A camera post rises from a block on a station's deck. Between block and deck goes a foot plate, which closes the block from below and carries a small lamp driver inside it.

From the block's centre, x across its 52 mm and y along its 100 mm:
- M5 screws come up through the 10 mm deck into the block at (±20, ±43).
- The post, 30 mm square with a 24 mm inside, stands on the plate at (-2, -13).
- Cables come up under the post and at (0, 22). There, bushes 21.8 across and 20 long start at the deck's underside.
- The driver lies flat over the second cable way. Its 2 mm flange has screw holes at (±15, 22).

A 50 N knock 610 mm above the deck must not loosen anything. 100 are needed a year.

The plate works in pure clamping, so a flat piece of 6061-T6, laser-cut to the block's 52 x 100, is enough.

Its thickness follows from the bushes. They are 20 long and the deck takes 10, so a 10 mm plate ends flush with them, and the driver lies flat. It also gives the driver's two M3 screws a full thread.

The cable ways are 22 mm. That passes the bushes and still leaves a rim for the post, whose inside is 24 square.

The four M5 screws pass through 5.5 mm holes and pull block, plate and deck together. The knock gives 50 x 0.61 = 30.5 N m. Tipping over the long edge, the two far screws, 46 mm away, take about 330 N each, which is little for M5.

The model, in build123d:

```python
"""Stand foot."""

from build123d import *

CLEAR = {2: 2.4, 2.5: 2.9, 3: 3.4, 4: 4.5, 5: 5.5, 6: 6.6}  # ISO 273 medium
STAND_WAY_D = 22
POST_AT = (253, -100)
STAND_L = 52
STAND_W = 100
STAND_AT = (255, -87)
STAND_FOOT_T = 10
STAND_SCREWS = [(x, y) for x in (-20, 20) for y in (-43, 43)]
DRIVER_Y = 22
DOWN = (Align.CENTER, Align.CENTER, Align.MAX)


def drill(d, depth):
    Cylinder(d / 2, depth, align=DOWN, mode=Mode.SUBTRACT)


FLIP = Rot(180, 0, 0)


def spots(points, z=0.0, down=False):
    return [Pos(x, y, z) * (FLIP if down else Location()) for x, y in points]


POST_IN_STAND = (POST_AT[0] - STAND_AT[0], POST_AT[1] - STAND_AT[1])
DRIVER_SCREWS = [(-15, DRIVER_Y), (15, DRIVER_Y)]

with BuildPart() as foot:
    with BuildSketch():
        RectangleRounded(STAND_L, STAND_W, 1.5)
    extrude(amount=STAND_FOOT_T)
    for points, d in ((STAND_SCREWS, CLEAR[5]), ([POST_IN_STAND, (0, DRIVER_Y)], STAND_WAY_D), (DRIVER_SCREWS, 3)):
        with Locations(*spots(points, STAND_FOOT_T)):
            drill(d, STAND_FOOT_T)

result = foot.part
```
